Needed at 300 a year, this pivot pin joins a crawler's lifting handle to a post on its flank and also keeps the handle stiff enough to stay where it is set. Outward from the post's face it passes a 2 mm bronze washer, the handle's 6 mm eye, a second such washer and three disc springs in series, each 1 mm high when pressed to 650 N; all have 10.2 mm bores, and the springs are 20 mm across. The post is 14 mm thick and tapped M8 right through. Each pin carries 640 N across the eye, the handle swings 125°, and sewage wets everything.

The springs must end up at one height whatever torque the fitter uses, so the pin is a shoulder screw: the shoulder stops on the post, and the length under the head sets the squeeze. That length is 2 + 6 + 2 + 3 × 1 = 13 mm.

I turn it from 303 stainless. The shoulder is 9.94 mm for a free fit in the 10.2 mm bores, and the M8 thread reaches 13 mm into the 14 mm post, so it doesn't touch the flank behind. A 6.2 mm relief, 2.2 long, lets the shoulder seat fully. Through the washer and springs, the handle drags one pin's head towards undone as it rises, and the other's as it drops, so both threads are set with medium-strength thread locker.

While the shoulder is tight it carries the bending. If it worked loose, the relief would see 640 × 7.2 / 23.4 = 197 MPa, and 22 more from the springs' 650 N: 219 MPa, still under about 240 at yield. The head is 19 mm across and 5 thick, with two flats 16 mm apart for a plain spanner, which grit can't clog as it would a socket.

The part in build123d (millimetres):

```python
"""Bail pin. Its shoulder, at z = 0, seats on the post; its head then presses the disc springs on the eye's friction washers."""

import math
from build123d import *

X, Y, Z = Vector(1, 0, 0), Vector(0, 1, 0), Vector(0, 0, 1)
KEEP = Mode.INTERSECT
PLAY = 0.06
LEAD_IN = 0.4
EYE_X = (56, 62)
BAIL_PIN, BAIL_PIN_HEAD, BAIL_PIN_FLATS, BAIL_THREAD, BAIL_RELIEF = 10, (19, 5), 16, (8, 13), (6.2, 2.2)
BAIL_WASHER, BAIL_SPRING, BAIL_SPRINGS = (10.2, 20, 2), (10.2, 20, 0.8, 1), 3  # in series, the springs take up the scatter of the eye's plate


def both(half):
    return -half, half


def length(span):
    return span[-1] - span[-2]


def outline(corners):
    """A closed outline. A third number rounds that corner, or bevels it if it is negative."""
    face = Face(Wire.make_polygon([c[:2] for c in corners]))
    for u, v, size in (c for c in corners if len(c) > 2 and c[2]):
        corner = [min(face.vertices(), key=lambda p: math.hypot(p.X - u, p.Y - v))]
        face = face.fillet_2d(size, corner) if size > 0 else face.chamfer_2d(-size, -size, corner)
    return Sketch([face if face.normal_at().Z > 0 else -face])


def oblong(u, v, corner=0):
    return outline([(u[0], v[0], corner), (u[1], v[0], corner), (u[1], v[1], corner), (u[0], v[1], corner)])


def pad(sketch, span, along=Z, mode=Mode.ADD):
    """Extrudes a sketch over a span. It is drawn in (y, z) along X, in (x, z) along Y and in (x, y) along Z."""
    plane = Plane.YZ if along == X else Plane.XZ if along == Y else Plane.XY
    extrude(Pos(along * min(span)) * (plane * sketch), abs(length(span)), dir=along, mode=mode)


def turn(corners, place=Location(), mode=Mode.ADD):
    """Revolves an outline of (radius, z) about the z axis of a place."""
    revolve(place * (Plane.XZ * outline(corners)), Axis.Z.located(place), mode=mode)


def steps(*rounds, edge=LEAD_IN):
    """The corners of turned steps, one after the other, with a lead-in at both ends."""
    corners = [(d / 2, z) for d, *span in rounds for z in span]
    return [(*corners[0], -edge), *corners[1:-1], (*corners[-1], -edge)]


def shaft(*rounds, edge=LEAD_IN, place=Location(), mode=Mode.ADD):
    turn([(0, rounds[0][1]), *steps(*rounds, edge=edge), (0, rounds[-1][2])], place, mode)


BAIL_GRIP = length(EYE_X) + 2 * BAIL_WASHER[2] + BAIL_SPRINGS * BAIL_SPRING[3]

thread, reach = BAIL_THREAD
with BuildPart() as part:
    shaft((thread, -reach, -BAIL_RELIEF[1]), (BAIL_RELIEF[0], -BAIL_RELIEF[1], 0), (BAIL_PIN - PLAY, 0, BAIL_GRIP), (BAIL_PIN_HEAD[0], BAIL_GRIP, BAIL_GRIP + BAIL_PIN_HEAD[1]))
    pad(oblong(both(BAIL_PIN_HEAD[0]), both(BAIL_PIN_FLATS / 2)), both(2 * BAIL_GRIP), mode=KEEP)

result = part.part
```
